- Pivot between a lever and the push-pull link that moves a robot's elbow.
- Datum: the lever's face toward the link. The lever is 20 mm thick with a 20 mm reamed hole; one lever is steel, the other aluminium.
- Bearing in the link: 20 mm bore. Its inner ring lies 6.7 to 27.3 mm from the datum and is 28.6 mm across its shoulder.
- The link's own face is 2 mm from the datum. At the steel lever it has a 41 mm opening round the pin; at the aluminium lever the opening is 47 mm, with a circlip whose lugs reach in to 33 mm.
- Load: 6.5 kN across the pin at the bearing's middle, in either direction. This occurs with the elbow 60° from square, where the link has half its lever arm.
- Motion: swings to and fro, up to 60° from square.
- The pin must not work loose in lever or bearing.
- 120 a year.

The pin is held at one end only, so bending rules. At the lever's face it sees 6.5 kN × 17 mm = 111 N m, or 141 MPa in a 20 mm section. The load reverses, so I choose 42CrMo4, quenched and tempered, for its fatigue strength of about 500 MPa. The edge of the press fit and the collar's corner raise the stress there about threefold, to 423 MPa, so the margin is slim. A sharp corner would be worse, and 3.5 times already uses up the steel's strength, so this corner has a 0.4 mm radius. To clear it, the hole in each lever needs a 0.5 mm chamfer at the datum, which I ask of the levers' designer: on a sharp-edged hole the radius would hold the collar off the lever.

It is turned from bar in two chuckings. A 26 mm collar, 6.7 mm long, spaces the bearing from the lever. It is smaller than the inner ring's shoulder, so it touches nothing that turns.

The seat in the lever is a press fit, 0.02 mm over 20 mm, and the bearing's journal is 0.01 mm over. Both ends stop 0.2 mm short of their neighbours' faces and have M8 threads. A screw and washer at each end therefore pull lever and inner ring hard against the collar.

CAD program (CadQuery, mm):

```python
"""Link pin. z = 0 is the bearing's middle; the datum, the lever's face, is at z = -17, and the lever lies below it."""

import cadquery as cq

LEAD_IN = 0.5
DRAW = 0.2  # a pin, journal or flange ends short, so that its screws draw the stack tight
GRIP = 0.01
PIN_CORNER = 0.4  # radius between press seat and collar; the lever's hole needs a 0.5 chamfer at the datum to clear it
PITCH = {3: 0.5, 4: 0.7, 5: 0.8, 6: 1, 8: 1.25, 10: 1.5, 12: 1.75, 16: 2}
B3204 = {"d": 20, "b": 20.6}
CRANK = {"thick": 20}
EYE = {"wide": 30, "gap": 2, "collar": 26}


def tapped(body, face, d, depth):
    """Blind threads, with the tap drill's hole three pitches deeper."""
    drill = round(d - PITCH[d], 1)
    return body.faces(face).workplane(origin=(0, 0, 0)).cboreHole(drill, d, depth, depth + 3 * PITCH[d])


plate = -EYE["wide"] / 2 - EYE["gap"]
start, end = plate - CRANK["thick"] + DRAW, B3204["b"] / 2 - DRAW
shoulder = -B3204["b"] / 2

pin = (
    cq.Workplane("XY", origin=(0, 0, start))
    .circle(B3204["d"] / 2 + GRIP)
    .extrude(plate - start)
    .faces(">Z")
    .workplane(origin=(0, 0, 0))
    .circle(EYE["collar"] / 2)
    .extrude(shoulder - plate)
    .faces(">Z")
    .workplane(origin=(0, 0, 0))
    .circle((B3204["d"] + GRIP) / 2)
    .extrude(end - shoulder)
)
pin = (
    pin.edges("%CIRCLE")
    .filter(lambda e: abs(e.Center().z - plate) < 0.01 and e.radius() < EYE["collar"] / 2 - 1)
    .fillet(PIN_CORNER)  # the most stressed section
)
pin = pin.edges(cq.selectors.RadiusNthSelector(-1)).chamfer(LEAD_IN)
pin = pin.faces("<Z or >Z").edges().chamfer(LEAD_IN)
pin = tapped(pin, "<Z", 8, 16)
pin = tapped(pin, ">Z", 8, 16)

result = pin
```
